Background: a robot's beam rests on a long, tapering steel box made of two upright side plates. Cross-walls inside keep the two plates square to each other. Design that cross-wall; one shape must serve all three places. That is 900 pieces a year.

Interfaces, measured down from the top edge of the side plates:
- inner faces of the side plates: 139.7 mm apart and parallel;
- underside of the beam: at 0, flat;
- the box's lower skin: 197 mm down at the shallowest of the three places.

Sideways thrust from the robot's drives reaches 1.8 kN at the top edge. Assume that one wall takes all of it. The box is weldable mild steel and is used indoors.

The wall works in shear between two plates, so a flat, laser-cut piece of 4.76 mm S235 is enough, welded along both sides. It is 139.7 wide, to fill the gap and hold the side plates at their distance.

The height is 170 mm. At the shallowest place that leaves 27 mm above the lower skin, so one shape fits all three places and no piece has to be trimmed to the slope.

A 70 mm hole in the middle takes off 0.14 kg. It also makes the weakest section: (139.7 − 70) x 4.76 = 332 mm², where 1.8 kN gives a shear stress of 5.4 MPa. The steel would bear over twenty times that. Corners are rounded to 3 mm.

CAD program (CadQuery, mm):

```python
"""Support rib."""

import cadquery as cq

T5 = 4.76
SUPPORT_IN = 139.7
RIB_H = 170

result = (
    cq.Workplane("YZ", origin=(-T5 / 2, 0, -RIB_H / 2))
    .rect(SUPPORT_IN, RIB_H)
    .extrude(T5)
    .edges("|X")
    .fillet(3)
    .faces(">X")
    .workplane(origin=(0, 0, -RIB_H / 2))
    .hole(70)
)
```
